Three pivot pins in a robot's linkage are pressed into their bores and have a head at one end; at the other end something must keep them from wandering out. Each pin's end has an M10 thread, 24 mm deep. Two pins are 38 mm across and stand 0.2 mm proud of a flat face 69 mm wide. The third is 50 mm across and stands 1.5 mm proud of the floor of a 64 mm recess. The press fits carry the working loads, so this part sees force only if a pin creeps. It is exposed to carton dust and painted with the robot; 2,400 are needed a year, and one design should serve all three places.

A disc that is wider than the pin, screwed to the pin's end, does the job: if the pin creeps inward, the disc meets the face round the bore.

One size has to suit both pins. At 60 mm it enters the 64 mm recess with 2 mm to spare all round, overlaps the 50 mm pin's bore by 5 mm and the 38 mm one by 11 mm.

The pins stand proud, so the disc is clamped on the pin itself and not against the casting. The screw stays tight even if the pin settles.

It is 4 mm thick with an 11 mm hole for the M10 screw. I turn and part it from C45 bar and face it afterward; the lathe also breaks the outer edges by 0.8 mm, which helps the paint to hold.

The part in build123d (millimetres):

```python
"""Pin cover."""

import math
from build123d import *

LEAD_IN = 0.8
CLEAR = {3: 3.4, 4: 4.5, 5: 5.5, 6: 6.6, 8: 9, 10: 11, 12: 13.5, 16: 17.5, 20: 22, 24: 26}


def outline(nodes):
    """A face from corners (x, y), rounded corners (x, y, r) and arcs about a point (x, y, r, any fourth entry); with such arcs the nodes run anticlockwise."""
    count = len(nodes)
    centres = [Vector(n[0], n[1]) for n in nodes]
    radii = [n[2] if len(n) == 4 else 0 for n in nodes]
    legs = []
    for k in range(count):
        j = (k + 1) % count
        span = centres[j] - centres[k]
        out = span.normalized().rotate(Axis.Z, -math.degrees(math.acos((radii[k] - radii[j]) / span.length)))
        legs.append((centres[k] + out * radii[k], centres[j] + out * radii[j]))
    turns = []
    for k, node in enumerate(nodes):
        come, go = ((b - a).normalized() for a, b in (legs[k - 1], legs[k]))
        if len(node) == 4:
            sweep = math.degrees(math.atan2(come.cross(go).Z, come.dot(go))) % 360
            turns.append((legs[k - 1][1], centres[k] + (legs[k - 1][1] - centres[k]).rotate(Axis.Z, sweep / 2), legs[k][0]))
        elif len(node) == 3:
            half = math.acos(come.dot(go)) / 2
            back = node[2] * math.tan(half)
            turns.append((centres[k] - come * back, centres[k] + (go - come).normalized() * node[2] * (1 / math.cos(half) - 1), centres[k] + go * back))
        else:
            turns.append((centres[k],))
    edges = []
    for k, turn in enumerate(turns):
        edges += [Edge.make_three_point_arc(*turn)] if len(turn) == 3 else []
        edges.append(Edge.make_line(turn[-1], turns[(k + 1) % count][0]))
    face = Face(Wire(edges))
    return face if face.normal_at().Z > 0 else Face(Wire([edge.reversed() for edge in edges[::-1]]))


def turned(profile):
    """A solid about z from (radius, z) corners."""
    with BuildPart() as part:
        revolve(Plane.XZ * outline(profile), Axis.Z)
    return part.part


def stepped(steps, start=0, bore=0, edge=LEAD_IN):
    """A shaft of (diameter, z of its end) steps, with a lead-in on every outer corner."""
    corners, radii = [], [0, *(d / 2 for d, _ in steps), 0]
    for k, (z0, z1) in enumerate(zip([start, *(z for _, z in steps)], (z for _, z in steps))):
        before, r, after = radii[k:k + 3]
        first, last = (other if r - other < 1.5 * edge else r - edge for other in (before, after))
        corners += [(first, z0), (r, z0 + edge)] if r - before > edge else [(r, z0)]
        corners += [(r, z1 - edge), (last, z1)] if r - after > edge else [(r, z1)]
    return turned([(bore / 2, start), *dict.fromkeys(corners), (bore / 2, steps[-1][1])])


with BuildPart() as cover:
    add(stepped([(60, 4)], 0, CLEAR[10]))

result = cover.part
```
